Stiffener for the plate that carries a crawler's track drive. The plate is steel, 12 thick, and sticks out behind a box beam as a nose of 135 radius round the drive's axis. Take that axis as datum. The box beam begins 285 ahead of it.

Sand packed in the sprocket tightens the chain until the recoil spring at the idler gives way, at 35 kN. The drive's own pull of up to 16.2 kN can come on top. So the chain pulls forward with 51.2 kN, in a plane 132 outboard of the plate's middle, and bends the nose sideways. One stiffener goes 118 above the axis and one 118 below, on the plate's inboard face.

Nine M12 hexagon heads lie on that face, on a 192 circle round the axis. The plate's raised top edge, which backs the upper stiffener, ends 490 ahead of the axis. The part works in sand and water. Each vehicle takes four, so 24 a year.

First, the plate alone: 51.2 kN × 132 = 6.8 kN m on a section 270 high and 12 thick gives about 1040 MPa, three times the yield of S355. It needs depth, not more thickness.

Each rib is a flat S355 plate, 12 thick and 60 deep, laser-cut and welded on edge. Two of them with the plate bring the stress down to about 220 MPa at the ribs' free edge, with a lever of 143, since the joint section's middle lies 11 inboard of the plate's. The recoil spring stiffens as it is drawn back. The ribs reach their yield of 355 MPa at a pull of about 80 kN, so the spring may rise to 60 kN at the end of its stroke; its data sheet must show that it stays below.

At 12 thick, a rib centred at 118 leaves 5.6 to the corners of the bolt heads. It starts 50 behind the axis, where the round nose is still just tall enough to back it. It runs to 480 ahead, which is 195 past the start of the box beam, so the moment passes into the box. Both ends taper, to 20 and 15 deep, so that the stiffness does not stop abruptly. The cut edges are broken by 0.4.

The model, in OpenSCAD:

```openscad
// Drive rib. Two of them stiffen the inner plate's nose against the track's pull.
//
// x is the depth from the plate's inboard face, y runs forward and z through the thickness. The drive's axis is at y = -1000.

$fn = 96;

edge_break = 0.4;  // on cut edges that a hand meets
sprocket_y = -1000;
beam_rear = -715;
drive_rib_w = 60;
drive_rib_t = 12;
drive_rib_front = -520;

rear = sprocket_y - 50;

module outline() {
    polygon([
        [0, rear],
        [20, rear],
        [drive_rib_w, sprocket_y],
        [drive_rib_w, beam_rear + 40],
        [15, drive_rib_front],
        [0, drive_rib_front]
    ]);
}

// A convex plate with its outline chamfered on both faces.
module chamfered_plate(thickness, chamfer) {
    hull() {
        linear_extrude(thickness)
            offset(delta = -chamfer)
                children();
        translate([0, 0, chamfer])
            linear_extrude(thickness - 2 * chamfer)
                children();
    }
}

chamfered_plate(drive_rib_t, edge_break)
    outline();
```
